A robot's brush head swings on two pins that lie in open slots of the chassis. Each pin needs something over it that keeps it down and also stops the head when it has risen 6.5°. Left and right are mirrored, and one piece should serve both.

Datum: the axis of a 2.9 mm screw in a chassis boss; z 0 is the boss's top. The pin is 5 mm thick and runs across the robot, 7.5 mm ahead of the screw, with its top 0.1 mm below z 0. The head's flat arm begins 5.5 mm to one side of the screw and runs rearward from the pin, its upper face 1.4 mm below z 0.

If the robot hangs on a sill, the arm pushes up on each stop with 35 N. Indoors, dusty. 100,000 a year.

A flat plate can do both jobs: cover the pin, and let its rear edge stop the arm. I mould it in ABS, 17 x 17 mm and 2.4 mm thick, with one 3.2 mm hole.

The hole is off centre fore and aft. The plate reaches 12.5 mm forward, well past the pin, and 4.5 mm back. The rear edge is then 12 mm behind the pin. There the arm's upper face rises from 1.2 to about 2.6 mm above the pin's axis at 6.5°, which is where it meets the plate.

To each side the plate reaches 8.5 mm, so it overlaps the arm by 3 mm. Being symmetrical about the hole, it fits left and right.

At the stop, 35 N acts about 7 mm to the side of the screw. Across the hole 13.8 mm of width remains: 35 x 7 / (13.8 x 2.4² / 6) = 18 MPa, about half of what ABS bears.

CAD program (OpenSCAD, mm):

```openscad
// Pivot cap.

$fn = 96;

CLEAR = 3.2;
FLOAT_X = -62;
CAP_SCREW_X = -54.5;
THICK = 2.4;
eps = 0.1;


module rect(x0, x1, y0, y1, r) {
    translate([x0 + r, y0 + r])
        offset(r = r)
            square([x1 - x0 - 2 * r, y1 - y0 - 2 * r]);
}


difference() {
    linear_extrude(THICK)
        rect(FLOAT_X - 5 - CAP_SCREW_X, 4.5, -8.5, 8.5, 1);
    translate([0, 0, -eps])
        cylinder(d = CLEAR, h = THICK + 2 * eps);
}
```
